Safety switches tell a grinding machine's control that a cabinet door is shut. A steel tongue on the door enters the switch. This part holds the tongue.
- Datum: the door's inner face, and the tongue's centre line square to it.
- Tongue: 16 mm wide, 3 mm thick, lying flat from 8.5 to 60 mm off the door. Two M4 x 8 screws hold it from above, 14.5 and 26.5 mm off the door.
- The switch's front is 38.5 mm off the shut door. Its entry leaves 1 mm above and below the tongue.
- The frame's door stop begins 15.5 mm to one side of the centre line.
- Load: up to 100 N along the tongue if the door is pulled hard.
- The door is sheet steel and is painted after welding.
- Quantity: 360 a year.

The tongue has only 1 mm above and below it in the switch, so it needs a support that doesn't bend. The lug is a flat plate standing square on the door, 20 mm wide, 33.5 mm long and 5 mm thick, with the tongue flat on top.

It ends 5 mm before the switch and 7 mm past the outer screw. At 20 mm wide it shows 2 mm on each side of the tongue and passes the door stop with 15.5 − 10 = 5.5 mm to spare.

The thickness follows from the screws: 8 mm less the 3 mm tongue leaves 5 mm, so each one fills its thread and ends flush below. Strength needs far less. The pull runs 4 mm above the lug's middle, which beside a screw hole gives 100 × 4 / (16 × 5² / 6) + 100 / (16 × 5) = 7 MPa.

S235 plate is laser-cut, tapped M4 and welded to the door. The two free corners are rounded to 3 mm, as hands reach past them when the door is open.

The part in build123d (millimetres):

```python
"""Tongue lug. It stands on the door's skin, under the switch's tongue.

The door's inner face lies on y = -54, the tongue's centre line on x = 15.5 and the tongue's underside on z = 0.
"""

from build123d import *

def grid(us, vs):
    """Every pair of the two rows of coordinates."""
    return [(u, v) for u in us for v in vs]


def about(centre, size):
    """The two ends of a size that lies about a centre."""
    return (centre - size / 2, centre + size / 2)


SKIN = 2  # thickness of the door's sheet
LUG_T = 5
STOP_X = -270
STOP_W = 17
INTERLOCK_W = 31
INTERLOCK_AT = (STOP_X + STOP_W, 56)
TONGUE_SCREWS, TONGUE_LUG_W = grid([INTERLOCK_W / 2], (-39.5, -27.5)), 20
CUT = Mode.SUBTRACT
WAY = {"X": Vector(1, 0, 0), "Y": Vector(0, 1, 0), "Z": Vector(0, 0, 1)}
ORIGIN = [(0, 0)]


def point(axis, level, place):
    u, v = place
    return Vector({"X": (level, u, v), "Y": (u, level, v), "Z": (u, v, level)}[axis])


def block(xs, ys, zs, mode=Mode.ADD):
    with Locations((sum(xs) / 2, sum(ys) / 2, sum(zs) / 2)):
        Box(*(abs(b - a) for a, b in (xs, ys, zs)), mode=mode)


def boss(d, axis, span, places=ORIGIN, mode=Mode.ADD):
    with Locations(*[Plane(point(axis, sum(span) / 2, p), z_dir=WAY[axis]).location for p in places]):
        Cylinder(d / 2, abs(span[1] - span[0]), mode=mode)


def drill(d, axis, span, places=ORIGIN):
    boss(d, axis, span, places, CUT)


with BuildPart() as lug:
    block(about(INTERLOCK_W / 2, TONGUE_LUG_W), (SKIN - INTERLOCK_AT[1], -INTERLOCK_W / 2 - 5), (-LUG_T, 0))
    fillet(lug.edges().filter_by(Axis.Z).group_by(Axis.Y)[-1], 3)
    drill(4, "Z", (-LUG_T, 0), TONGUE_SCREWS)

result = lug.part
```
